Rotor vibration at 74 Hz must not reach a quadcopter's camera. Four identical dampers hang the camera's plate under a fixed plate; this is one of them.

Both plates are 1.6 mm thick, and their facing sides are 7 mm apart. The damper joins them through a 7 mm hole in each, one straight above the other. The lower plate's rim round the hole is 15 mm across, so stay inside that between the plates.

The hung mass is about 29 g, or 7.25 g for each damper, and it pulls downward. The bounce frequency should be no more than half the rotors'. The damper must go in without tools or glue and hold when the craft lands hard. Temperatures run from 0 to 40 °C. We need 200,000 a year.

Half of 74 Hz is 37 Hz. With 7.25 g on each damper, that allows a stiffness of (2π × 37)² × 0.00725 = 390 N/m, or 0.39 N/mm. Solid rubber of this size would be far stiffer, so the damper is a hollow ball.

It is 12.5 mm across and 7 mm high, with a wall of only 0.6 mm. In silicone of 30 Shore A I estimate 0.3 to 0.4 N/mm, which still has to be tested. The top of that range is just over the limit. If the test finds more than 0.39 N/mm, silicone of 20 Shore A, which is about a third less stiff, must take its place. Silicone also changes little in stiffness between 0 and 40 °C.

At each end a 7 mm neck fills the plate's hole, and a 9.4 mm head lies behind it. The heads taper toward their ends, so they can be pulled through by hand. A 5.4 mm bore runs right through, which lets them fold inward on the way. They could fold in the same way when a hard landing pulls on them, and I haven't shown that they hold. Drop tests with the camera hung on four sample dampers, in the silicone finally chosen, must show it before production.

The mould parts through the damper's axis. A pin with a bulb forms the hollow, and the cured rubber stretches enough to be stripped off it.

The model, in FreeCAD:

```python
"""Damper. A thin-walled rubber ball with a head at each end; z = 0 is its middle."""

import math
import FreeCAD as App
import Part
from FreeCAD import Vector

DAMPER_D, DAMPER_H, DAMPER_NECK_D, DAMPER_HEAD_D, DAMPER_HEAD_H, DAMPER_BORE = 12.5, 7, 7, 9.4, 1.6, 5.4
DAMPER_WALL = 0.6  # in silicone of 30 Shore A the camera should bounce at 32 to 37 Hz (an estimate), against the rotors' 74 Hz
PLATE_T = 1.6


def profile(*points):
    """An open line in the XZ plane through (diameter, z) corners."""
    return Part.makePolygon([Vector(d / 2, 0, z) for d, z in points])


def damper_ball(wall):
    """The half ellipse of the ball between the plates, one wall further in."""
    center = Vector(DAMPER_NECK_D / 2, 0, 0)
    top = center + Vector(0, 0, DAMPER_H / 2 - wall)
    side = center + Vector((DAMPER_D - DAMPER_NECK_D) / 2 - wall, 0, 0)
    return Part.ArcOfEllipse(Part.Ellipse(top, side, center), 0, math.pi).toShape()


chin = DAMPER_H / 2 + PLATE_T
end = chin + DAMPER_HEAD_H
inside = DAMPER_H / 2 - DAMPER_WALL
stud = [
    (DAMPER_NECK_D, DAMPER_H / 2),
    (DAMPER_NECK_D, chin),
    (DAMPER_HEAD_D, chin),
    (DAMPER_HEAD_D, chin + 0.6),
    (DAMPER_NECK_D, end),
    (DAMPER_BORE, end),
    (DAMPER_BORE, inside),
    (DAMPER_NECK_D, inside),
]
section = Part.Wire([
    damper_ball(0),
    profile(*stud),
    damper_ball(DAMPER_WALL),
    profile(*[(d, -z) for d, z in stud[::-1]]),
])
damper = Part.Face(section).revolve(Vector(0, 0, 0), Vector(0, 0, 1), 360)

result = damper
Part.show(result)
```
